Seven hand valves stand in a row on a vacuum manifold. Each needs a short pipe that joins it to the manifold and holds it up.

- Datum: the manifold's flat top, 80 mm wide, of 4 mm steel, with a 25 mm hole under each valve.
- The valve's lower face lies 68 mm above the datum. Its port is a female G1 thread, 16 mm deep, with a 25 mm bore behind it.
- Valves are 152 mm apart.
- Vacuum to -0.8 bar, with some wood dust.
- The pipe alone carries the valve, about 1.2 kg with its fittings. A hand pushes the lever with up to 100 N, which puts up to 16 N m on the pipe.
- 1050 a year.

The length follows from the gap and the thread: 68 mm plus 16 mm in the valve makes 84 mm. One-inch steel pipe already has the outside for a G1 thread, so it is sawn, threaded at one end and welded to the manifold at the other. Turning it from bar would only make swarf of the bore.

The thread is 22 mm long, 6 mm more than the valve takes, so its run-out stays clear of the valve. A G1 thread is parallel and doesn't seal by itself, so it is coated with medium-strength anaerobic pipe sealant. The valve is screwed home, then turned back by less than a turn until it faces the right way, and the sealant sets before anyone works the lever. A 1.5 mm chamfer starts it. The 25 mm bore matches the hole below and the valve above. Turning back lifts the valve by up to 2.3 mm, one pitch; the panel's hole around its stem has 8 mm to spare all round. It also leaves a groove as wide between the pipe's end and the valve's bore, where some dust may settle, but the way through stays 25 mm.

The weakest place is the thread's root, 30.3 mm outside and 25 mm inside. There 16 N m gives about 11 MPa, far below what S235 bears.

CAD program (build123d, mm):

```python
"""Valve nipple."""

from collections import namedtuple
from build123d import *

Section = namedtuple("Section", "w h wall")
MANIFOLD_TUBE = Section(80, 80, 4)
G1 = 33.25
VALVE_Z = 300
VALVE_L = 74
MANIFOLD_Z = 155
PIPE_BORE = 25
PIPE_ENGAGED = 16
NIPPLE_L = VALVE_Z - VALVE_L / 2 + PIPE_ENGAGED - MANIFOLD_Z - MANIFOLD_TUBE.h / 2
CUT = Mode.SUBTRACT


def ring(outside, inside, z=0):
    with BuildSketch(Plane.XY.offset(z)) as sketch:
        Circle(outside / 2)
        Circle(inside / 2, mode=CUT)
    return sketch.sketch


with BuildPart() as piece:
    extrude(ring(G1, PIPE_BORE), NIPPLE_L)
    chamfer(piece.edges().group_by(Axis.Z)[-1].sort_by(SortBy.LENGTH)[-1], 1.5)

result = piece.part
```
